This rail closes the back of a 1:12 dollhouse bedside table between its two rear legs and holds the rear edge of the floor on which the drawer slides.

Datum: floor level, at the rear faces of the legs.
- The legs' facing sides are 37 mm apart and flat from 42.5 to 60 mm up. The rail's length sets this gap, and a drawer box 36.4 mm wide must run in it.
- The table top rests at 60 mm.
- The drawer floor is 1.5 mm thick, with its upper face at 48.5 mm. Its rear edge ends 1.65 mm forward of the datum.
- The closed drawer ends 6 mm forward of the datum.
- Nothing may stand behind the datum, as the table goes against a wall.
- Load: a 2 N sideways shove at a rear foot, plus the drawer's small weight.
- Quantity: 5,000 a year, for indoor use.

Since the rail's length sets the drawer's running gap, a sawn length isn't accurate enough. I saw the maple strip over length, then rout the groove and trim the ends to 37 mm in one set-up.

The rail is 2.5 mm thick and 17.5 mm high, the full flat height of the legs. That closes the back and gives the glued ends the most leverage against racking. A 2 N shove at the foot puts 2 x 51 / 128 mm³ = 0.8 MPa on one end if the rail works alone.

The drawer floor enters a groove 1 mm deep and 1.7 mm high, starting 4.5 mm above the lower edge. The extra 0.2 mm in height lets the 1.5 mm board slip in with glue. Behind the groove 1.5 mm of wood remains. The rail leaves 3.5 mm free behind the closed drawer.

The part in FreeCAD (millimetres):

```python
"""Back rail.

The origin is at mid-length on the lower edge of the front face, 42.5 mm above the floor
and 2.5 mm forward of the legs' rear faces. +Y points to the front of the table.
"""

import FreeCAD as App
import Part
from FreeCAD import Vector

WIDTH = 50
HEIGHT = 63.5
TOP_T = 3.5
SIDE_OVERHANG = 1
LEG, LEG_H, BLOCK_Z = 5.5, HEIGHT - TOP_T, 42.5
LEG_X = WIDTH / 2 - SIDE_OVERHANG - LEG / 2
SPAN_X = 2 * LEG_X - LEG
GLUE = 0.2  # play of a board in its slot
REBATE = 1  # for the drawer floor
RAIL_T = 2.5
FLOOR_Z, THIN = 48.5, 1.5  # face that the drawer slides on; stock of floor and box

rebate = Part.makeBox(
    SPAN_X, REBATE, THIN + GLUE, Vector(-SPAN_X / 2, -REBATE, FLOOR_Z - THIN - BLOCK_Z)
)

result = Part.makeBox(
    SPAN_X, RAIL_T, LEG_H - BLOCK_Z, Vector(-SPAN_X / 2, -RAIL_T, 0)
).cut(rebate)

Part.show(result)
```
